A durometer stand's round test table rests on a fixed rear post and two hand-turned screws, 56.9 mm in front of the post. Please design the screw; one design serves both places.

Heights are from the base's deck, with the table level:
- **Below:** a brass seat, threaded M6 × 1 from 1.5 mm above the deck to 10 mm below. Its Ø17 mm top face is the lower stop.
- **Above:** the table's underside is at 12 mm. One screw meets a 90° groove 5 mm wide, the other a flat at 13.26 mm in a Ø8 mm pocket. Both suit a ball of 3 mm radius centred at 10.26 mm.
- **Travel:** 1.5 mm down, 3.5 mm up (6 mm alone). The table may lean 6°.
- **Access:** the table is Ø98 mm and its centre is 40 mm from the screw's axis. 

Each screw carries up to 25 N and must not creep. Users have damp, talc-covered hands. Quantity: 2,000 a year.

Fingers must reach this screw under a table that leaves only 12 mm of height. I put a Ø28 mm wheel between thread and tip: its edge stands 5 mm outside the table's rim. It is 3.5 mm thick and stays 2.5 mm below the level table, which leaves room for the 6° lean. Grooves 0.3 mm deep round the edge give damp fingers a grip.

The tip is a ball of 3 mm radius, so it sits at the right height in the groove and on the flat, and keeps contact as the table leans.

Under the wheel, a Ø11 mm hub ends 1.5 mm above the seat and so stops the downward travel. The M6 stem is 13 mm long, with 5.5 mm still in the seat at 6 mm up. Its 1 mm pitch climbs at only 3.4°, so friction holds the setting, and one turn of both screws tilts the table 1°.

All of it is turned in one piece from 11SMnPb30, a free-cutting steel, and chromed against rust.

The part in build123d (millimetres):

```python
"""Levelling screw, tip up. The origin is on its axis at the wheel's underside, 6 mm above the base's deck with the table level."""

from math import pi, radians, sin
from build123d import *

LOW = Align.CENTER, Align.CENTER, Align.MIN
HIGH = Align.CENTER, Align.CENTER, Align.MAX
PITCH = {3: 0.5, 4: 0.7, 5: 0.8, 6: 1, 7: 0.5, 8: 1.25, 10: 0.75}  # M7 and M10 are fine threads
RELIEF_W = 1.5  # groove between a thread and its shoulder
EDGE = 0.5  # usual chamfer
KNURL_PITCH, KNURL_DEPTH = 1.2, 0.3
TRAY_GAP = 12
TIP_R = 3
DIMPLE_D = 5
TIP_Z = TRAY_GAP + DIMPLE_D / 2 - TIP_R / sin(radians(45))  # centre of the three ball tips, over the base
WHEEL_D = 28
WHEEL_H = 3.5
WHEEL_Z = 6
WHEEL_HUB_D = 11
FLANGE_H = 1.5
LEVEL_M = 6
LEVEL_STEM = 13
LEVEL_DOWN = 1.5
WHEEL_HUB_H = WHEEL_Z - FLANGE_H - LEVEL_DOWN


def straight_knurl(d, z, h):
    """The grooves of a straight knurl, as a tool to subtract."""
    with BuildPart() as grooves:
        with BuildSketch(Plane.XY.offset(z)):
            with PolarLocations(d / 2, round(pi * d / KNURL_PITCH)):
                RegularPolygon(KNURL_DEPTH, 4)
        extrude(amount=h)
    return grooves.part


def relief_d(m):
    return m - 1.4 * PITCH[m]


def threaded_stem(m, length, relief=RELIEF_W):
    """A thread that points down from a shoulder at z = 0, with its relief and lead-in."""
    with BuildPart() as stem:
        with Locations((0, 0, -relief)):
            Cylinder(m / 2, length - relief, align=HIGH)
        chamfer(stem.edges().group_by(Axis.Z)[0], (m - relief_d(m)) / 2)
        Cylinder(relief_d(m) / 2, relief, align=HIGH)
    return stem.part


with BuildPart() as screw:
    Cylinder(WHEEL_D / 2, WHEEL_H, align=LOW)
    chamfer(screw.edges().filter_by(GeomType.CIRCLE), EDGE)
    Cylinder(WHEEL_HUB_D / 2, WHEEL_HUB_H, align=HIGH)
    add(Pos(0, 0, -WHEEL_HUB_H) * threaded_stem(LEVEL_M, LEVEL_STEM))
    with Locations((0, 0, TIP_Z - WHEEL_Z)):
        Cylinder(TIP_R, TIP_Z - WHEEL_Z, align=HIGH)
        Sphere(TIP_R)
    add(straight_knurl(WHEEL_D, 0, WHEEL_H), mode=Mode.SUBTRACT)

result = screw.part
```
